This shaft is the core of the moving part in a vibration isolator's leg. It joins a force sensor to a stack of clamped parts. Heights run up from the sensor's top face.

- Sensor: M5 × 0.8 thread, 7 mm deep.
- A housing wall with a Ø14 hole lies at 4.5 to 6.9 mm and moves 1.1 mm each way; it must not touch.
- A rubber stop ring, Ø21 with a Ø12.2 bore, is glued on from below with its upper face at 12 mm.
- A leaf spring rests at 15.5 mm. It may be clamped only within Ø10, and its arms move beyond that.
- The stack has a 6 mm bore and ends at 67.1 mm under an M6 washer and nut, 6.8 mm high together.
- Loads: 1.9 kN push in a knock, 390 N pull; nut tightened to 2 N m, sensor thread to 2.5 N m.
- Twelve a year, dry indoor use.

One turned piece keeps the sensor's thread and the stack's seat on one axis. The sensor thread sets the material: 2.5 N m puts about 2.5 kN into the Ø3.88 relief, or 211 MPa. About 1.3 N m of the torque also twists the relief, at 113 MPa in shear, which makes 288 MPa together. 7075-T6 yields at about 500 MPa, so it takes that with a margin of 1.7 and keeps the moving part light.

A Ø12 shank leaves 1 mm all round in the wall's hole and centres the rubber ring. The ring seats on a Ø21 flange 2.2 mm thick. Above it a Ø10 land, 1.3 mm high, carries the leaf spring and holds the flange off its arms.

The stack is centred on a Ø5.96 seat, with 0.04 mm of play. Each thread ends in a relief 1.5 mm long; the lower one lets the shank seat on the sensor. The M6 thread is 7.3 mm long, 0.5 mm more than washer and nut need. Two flats 10 mm apart and 4.5 mm long, just below the wall, take a spanner while the nut is tightened.

The model, in OpenSCAD:

```openscad
// Rod.

$fn = 96;
eps = 0.01;

STROKE = 1.1;  // each way, free of the rubber stops
EDGE = 0.4;  // chamfer on turned edges
PITCH = [[3, 0.5], [5, 0.8], [6, 1], [8, 1.25]];
SEAT = 26;  // the leg's lower seat; this and the Z_ heights run from a point 70 below the sensor's top face
STEM_THREAD = 5;  // M5, into the sensor
FLEX_L = 29;
FLEX_BOSS_H = 1;
SENSOR_H = 16;
SPIGOT_H = 2;
CAP_LIP = 2.4;
DIAPHRAGM_T = 1.5;
PAD_D = 21;
PAD_T = 4;
ROD_D = 12;
ROD_FLATS = 10;
ROD_FLATS_L = 4.5;
ROD_FLANGE_H = 2.2;
ROD_SEAT_D = 6;
ROD_TIP_L = 6.5;
ROD_THREAD_L = 7.3;
ROD_RELIEF = 1.5;
HUB_D = 10;
LAND_H = 1.3;
COLLAR_FLANGE_H = 2.4;
SLIP = 0.04;  // play of a turned pilot in its bore
WASHER_T = 1.6;
Z_FLEX = SEAT - FLEX_BOSS_H;
Z_SENSOR = Z_FLEX + FLEX_L;
Z_ROD = Z_SENSOR + SENSOR_H;
Z_CAP = 74.5;
Z_RING = 89;
Z_UPPER_DIAPHRAGM = 129.5;
Z_LOWER_PAD = Z_CAP + CAP_LIP + STROKE;
Z_FLANGE = Z_LOWER_PAD + PAD_T;
Z_HUB = Z_RING - SPIGOT_H;
Z_LOWER_DIAPHRAGM = Z_HUB - DIAPHRAGM_T;
Z_COLLAR = Z_UPPER_DIAPHRAGM + DIAPHRAGM_T;
Z_UPPER_PAD = Z_COLLAR + LAND_H + COLLAR_FLANGE_H;
Z_WASHER = Z_UPPER_PAD + PAD_T - WASHER_T;

// The diameter of a thread's relief.
function root_d(d, pitch) = d - 1.4 * pitch;

flange = Z_FLANGE - Z_ROD;
shoulder = Z_LOWER_DIAPHRAGM - Z_ROD;
seat_end = Z_WASHER - Z_ROD;
top = seat_end + ROD_THREAD_L;
tip_pitch = lookup(STEM_THREAD, PITCH);
top_pitch = lookup(ROD_SEAT_D, PITCH);

module turned() {
    tip_r = STEM_THREAD / 2;
    tip_root_r = root_d(STEM_THREAD, tip_pitch) / 2;
    seat_r = (ROD_SEAT_D - SLIP) / 2;
    top_r = ROD_SEAT_D / 2;
    top_root_r = root_d(ROD_SEAT_D, top_pitch) / 2;

    rotate_extrude()
        polygon([
            // threaded tip and its relief
            [0, -ROD_TIP_L],
            [tip_r - 1.5 * EDGE, -ROD_TIP_L],
            [tip_r, -ROD_TIP_L + 1.5 * EDGE],
            [tip_r, -ROD_RELIEF],
            [tip_root_r, -ROD_RELIEF],
            [tip_root_r, 0],
            // body
            [ROD_D / 2 - EDGE, 0],
            [ROD_D / 2, EDGE],
            [ROD_D / 2, flange],
            // flange
            [PAD_D / 2, flange],
            [PAD_D / 2, flange + ROD_FLANGE_H - EDGE],
            [PAD_D / 2 - EDGE, flange + ROD_FLANGE_H],
            // hub
            [HUB_D / 2, flange + ROD_FLANGE_H],
            [HUB_D / 2, shoulder - EDGE],
            [HUB_D / 2 - EDGE, shoulder],
            // seat
            [seat_r, shoulder],
            [seat_r, seat_end - ROD_RELIEF],
            // relief and top thread
            [top_root_r, seat_end - ROD_RELIEF],
            [top_root_r, seat_end],
            [top_r, seat_end],
            [top_r, top - 1.5 * EDGE],
            [top_r - 1.5 * EDGE, top],
            [0, top]
        ]);
}

difference() {
    turned();
    // wrench flats
    for (side = [1, -1])
        translate([side * (ROD_FLATS + ROD_D) / 2, 0, (ROD_FLATS_L - eps) / 2])
            cube([ROD_D, ROD_D, ROD_FLATS_L + eps], center = true);
}
```
